Join the cutter bar of an 800 mm mower to its spindle. 300 a year.

All heights count down from a shoulder on the vertical spindle, 32 mm in diameter. Below it the spindle is 25 mm, with an 8 × 7 mm parallel key 20 mm long, centred at 13 mm, and it ends at 26 mm. The bar is flat, 8 mm thick, and lies between 19 and 27 mm. It has a 40.3 mm centre hole and four 11 mm holes on a 66 mm circle for M10 × 20 bolts, put in from below. A 34 mm washer with a central bolt clamps your part up against the shoulder.

The spindle turns at 2,240 rpm with up to 52 N m, and blades hit stones. The bar is 540 mm long, so it has to run true.

Running true decides the process. Bore, flange face and pilot are turned in one set-up from C45 bar. The boss's end seats on the shoulder and sets the hub's tilt, so it is faced afterwards with the hub on an arbor in its bore, square within 0.02 mm. Then the bar sits square to the spindle whatever its bolts do, and central within about 0.15 mm, which is the pilot's play in the 40.3 mm hole.

The flange is 90 mm across and 12 mm thick. It takes the bar's bolts in tapped holes, and an M10 × 20 bolt through the 8 mm bar uses all 12 mm of thread. Nuts on top aren't needed.

Below it a 40 mm pilot, 7.5 mm long, centres the bar. Above, a 45 mm boss of 7 mm reaches the shoulder. In all that is 26.5 mm, half a millimetre past the spindle's end, so the washer clamps the hub and not the shaft.

The keyway is broached right through. At 52 N m the key carries 4.2 kN, about 115 MPa on its straight sides, which C45 takes. The hub is zinc-plated, with the fits masked.

CAD program (build123d, mm):

```python
"""Blade hub. z = 0 is the pilot's lower end, 26.5 mm below the spindle's shoulder, and z points up."""

from math import cos, radians, sin
from build123d import *

CUT = Mode.SUBTRACT
SHAFT_D = 25
KEY_W = 8
KEYWAY_TOP = 15.8
BLADE_HUB, BLADE_HUB_BOLT_R = ((40, 7.5), (90, 12), (45, 7)), 33


def polar(length, angle):
    return Vector(length * cos(radians(angle)), length * sin(radians(angle)))


def ring(radius, count=4, start=45):
    return [(p.X, p.Y) for p in (polar(radius, start + 360 * k / count) for k in range(count))]


def turned(*profile):
    """A body of revolution about z, from (radius, z) corners."""
    with BuildPart() as piece:
        with BuildSketch(Plane.XZ):
            Polygon(*profile, align=None)
        revolve(axis=Axis.Z)
    return piece.part


def stepped(steps, z=0, edge=0.5):
    """The outside of a turned piece, from (diameter, length) steps, with every outer edge broken."""
    corners = []
    for k, (d, length) in enumerate(steps):
        low, high = (k == 0 or steps[k - 1][0] < d), (k == len(steps) - 1 or steps[k + 1][0] < d)
        corners += [(d / 2 - edge, z), (d / 2, z + edge)] if low else [(d / 2, z)]
        z += length
        corners += [(d / 2, z - edge), (d / 2 - edge, z)] if high else [(d / 2, z)]
    return corners


def led_in(bore, z0, z1, edge=0.5):
    """A bore with a chamfer at each mouth, from the top down."""
    return [(bore / 2 + edge, z1), (bore / 2, z1 - edge), (bore / 2, z0 + edge), (bore / 2 + edge, z0)]


def bored(steps, bore, z=0, edge=0.5):
    """That piece, solid or with a bore right through."""
    outside = stepped(steps, z, edge)
    top = outside[-1][1]
    return turned(*outside, *(led_in(bore, z, top, edge) if bore else [(0, top), (0, z)]))


def block(xs, ys, zs, radius=0, along=Axis.Z, mode=Mode.ADD):
    box = Solid.make_box(xs[1] - xs[0], ys[1] - ys[0], zs[1] - zs[0], Plane((xs[0], ys[0], zs[0])))
    add(box.fillet(radius, box.edges().filter_by(along) if along else box.edges()) if radius else box, mode=mode)


def keyway(z0, z1):
    block((0, KEYWAY_TOP), (-KEY_W / 2, KEY_W / 2), (z0, z1), mode=CUT)


with BuildPart() as hub:
    add(bored(BLADE_HUB, SHAFT_D))
    keyway(0, 30)
    with Locations(*ring(BLADE_HUB_BOLT_R)):
        Hole(5, 30)

result = hub.part
```
